The hollow cast foot of a robot arm is open underneath and has to be closed against steam and crumbs from the kitchen counter on which it stands. The closing piece is clamped between foot and counter, so it must be flat on both sides, with nothing standing proud. The foot is Ø180. On a Ø156 circle, with angles seen from above, four M10 screws pass at 45°, 135°, 225° and 315°, two Ø6 dowels at 35° and 215°, and four M3 countersunk screws with Ø6.7 heads enter the foot from below at 58°, 148°, 238° and 328°. Each year 800 are needed.

Nothing here bends or carries more than clamping pressure, so a flat disc of 5052-H32 sheet does the job. Dry metal on metal would let steam creep in, so the disc is bedded against the foot in flange sealant. Laser cutting gives outline and holes in one pass, without a punch tool.

The thickness is 2 mm because the M3 heads must sink in completely: a 90° countersink of Ø6.8 down to the Ø3.4 hole is 1.7 mm deep and leaves 0.3 mm of straight edge. The M10 holes are Ø11. The dowel holes are Ø7, so that the dowels locate the foot itself and never bear on this sheet. The disc is Ø180, flush with the foot except under the connector, where the foot stands out a little.

CAD program (CadQuery, mm):

```python
"""Base plate."""

import cadquery as cq

CLEARANCE = {3: 3.4, 10: 11}

FOOT_R = 90
FOOT_BOLT_R = 78
BASE_PLATE_T = 2
FOOT_DOWEL_AT, PLATE_SCREW_AT = -10, 13  # degrees from a foot bolt

CORNERS = (45, 135, 225, 315)

SINK_D = 6.8  # ISO 10642 M3


plate = (
    cq.Workplane("XY")
    .circle(FOOT_R)
    .extrude(BASE_PLATE_T)
    # foot bolts
    .faces(">Z")
    .workplane()
    .polarArray(FOOT_BOLT_R, CORNERS[0], 360, 4)
    .hole(CLEARANCE[10])
    # foot dowels
    .faces(">Z")
    .workplane()
    .polarArray(FOOT_BOLT_R, CORNERS[0] + FOOT_DOWEL_AT, 360, 2)
    .hole(7)
    # plate screws, countersunk from below, where angles run the other way
    .faces("<Z")
    .workplane()
    .polarArray(FOOT_BOLT_R, -(CORNERS[0] + PLATE_SCREW_AT), 360, 4)
    .cskHole(CLEARANCE[3], SINK_D, 90)
)

result = plate
```
